In a hollow-rotor actuator, one part joins rotor, screw and thrust bearings. It passes 10.4 Nm and 11.1 kN both ways at up to 3,500 rpm; 400 a year.

From its rear end, forward:
- Locknut M25 x 1.5, 7 mm thick, from 3 to 10 mm.
- Bearing pair, 25 mm bore, from 10 to 40 mm. Shoulder up to 32 mm.
- Screw end: 12 mm journal, then a 1:10 taper from 12 mm at 16 to 15 mm at 46. A 4 x 4 x 14 key is centred at 11 mm. A nut on the screw pulls against the rear end.
- Needle thrust bearing, 36 mm outside and 4 mm thick, seated at 46 mm and facing forward.
- Rotor tube: 45 mm bore, 2 mm wall, from 58 to 70 mm.

A non-turning housing, 40 mm across, dips in to 52 mm. Fixed bores outside: 46 mm up to 48, then 50 mm.

The shape follows from the visitor at the front: the hub is a cup with a 41 mm bore, so the 40 mm housing can enter, on a 25 mm journal. Its walls are thin, 1.5 mm at the middle of the cup, so I choose 42CrMo4.

Journal and rotor seat are turned in one chucking and then ground, because together they centre the rotor. The keyway is broached. The taper centres the screw without play.

The bearing shoulder is 32 mm across, which gives 313 mm² and 35 MPa at peak thrust. The thread's relief lies under the rear bearing, so the locknut clamps the rings and never runs out of thread.

The rotor tube is pressed on with 0.08 mm. Two walls of about 2 mm then press with 17 MPa, and on 11 mm of contact that holds about 70 Nm at a friction of 0.12. Peak torque is 10.4 Nm, so no key is needed there.

The model, in CadQuery:

```python
"""Hub."""

import math
import cadquery as cq

STROKE = 152.4
OVERTRAVEL = 1.5  # free run beyond each end of the stroke before a bumper is met
CAP_L = 17
CASE_L = 35.4
BLOCK_L = 50.8
HOUSING_L = 226.1
CASE_X = CAP_L
BLOCK_X = CASE_X + CASE_L
HOUSING_X = BLOCK_X + BLOCK_L
HEAD_X = HOUSING_X + HOUSING_L
THRUST_BORE = 25
THRUST_W = 15
BEARING_X = 68
RETAINER_X = BEARING_X + 2 * THRUST_W
ROTOR_X = 116
ROTOR_BORE = 41
ROTOR_SEAT_D = 45
ROTOR_SEAT_L = 12
THRUST_SEAT_D = THRUST_BORE + 0.01
HUB_SEAT_D = ROTOR_SEAT_D + 0.08
ROD_THREAD = 25
RELIEF_D, RELIEF_W = 22.7, 3  # behind each male M25 x 1.5 thread
NUT_BUMPER_T = 5
BUMPER_SEAT = 1
TUBE_X = HEAD_X - OVERTRAVEL - STROKE
NUT_L = 44.9
KEY_W = 4
POT_WALL = 8
NUT_CAP_L = 9
POT_L = NUT_CAP_L + NUT_L + POT_WALL
POT_X = TUBE_X - POT_L
HUB_X = 58
HUB_CUP_Z = 41
STOP_D = 36
STOP_W = 4
STOP_SEAT = 2
STOP_X = POT_X + BUMPER_SEAT - NUT_BUMPER_T - OVERTRAVEL - STOP_W
HUB_THREAD_L = BEARING_X - HUB_X  # its relief lies under the rear bearing
HUB_FLOOR_Z, HUB_L = STOP_X - HUB_X, ROTOR_X + ROTOR_SEAT_L - HUB_X
TAPER_D, TAPER_L, JOURNAL_D = 15, 30, 12  # taper 1 : 10
HUB_OUT = [(ROD_THREAD, 0, 1), (ROD_THREAD, HUB_THREAD_L + 1), (THRUST_SEAT_D, HUB_THREAD_L + 2), (THRUST_SEAT_D, RETAINER_X - HUB_X), (32, RETAINER_X - HUB_X), (32, HUB_CUP_Z),
           (ROTOR_SEAT_D - 1, HUB_CUP_Z, 1), (ROTOR_SEAT_D - 1, HUB_L - ROTOR_SEAT_L - 1), (HUB_SEAT_D, HUB_L - ROTOR_SEAT_L), (HUB_SEAT_D, HUB_L, 0.5)]
HUB_IN = [(JOURNAL_D, 0, 0.3), (JOURNAL_D, HUB_FLOOR_Z - TAPER_L), (TAPER_D, HUB_FLOOR_Z), (STOP_D, HUB_FLOOR_Z), (STOP_D, HUB_FLOOR_Z + STOP_SEAT, 0.3),
          (ROTOR_BORE, HUB_FLOOR_Z + STOP_SEAT), (ROTOR_BORE, HUB_L, 0.5)]
HUB_RELIEF = (RELIEF_D, HUB_THREAD_L, RELIEF_W)
HUB_KEYWAY_TO = 7.8


def chamfered(outline, face):
    """The outline's points with its chamfers cut. The end faces run inward (face = -1) or outward (1) from it."""
    row = [(outline[0][0] + face, outline[0][1]), *outline, (outline[-1][0] + face, outline[-1][1])]
    points = []
    for before, (d, z, *chamfer_size), after in zip(row, row[1:], row[2:]):
        for other in (before, after) if chamfer_size else ():
            share = chamfer_size[0] / math.hypot((other[0] - d) / 2, other[1] - z)
            points.append((d + (other[0] - d) * share, z + (other[1] - z) * share))
        if not chamfer_size:
            points.append((d, z))
    return points


def half_section(outside, inside):
    """The sketch that a turned piece is revolved from."""
    outline = chamfered(outside, -1) + chamfered(inside, 1)[::-1]
    return cq.Workplane("XZ").polyline([(d / 2, z) for d, z in outline]).close()


def outer_groove(d, z, width):
    return cq.Workplane("XY", origin=(0, 0, z)).circle(d / 2 + 4).circle(d / 2).extrude(width)


keyway = cq.Workplane("XY").box(HUB_KEYWAY_TO, KEY_W, HUB_FLOOR_Z, centered=(False, True, False))

result = (
    half_section(HUB_OUT, HUB_IN)
    .revolve(360, (0, 0, 0), (0, 1, 0))
    .cut(outer_groove(*HUB_RELIEF))
    .cut(keyway)
)
```
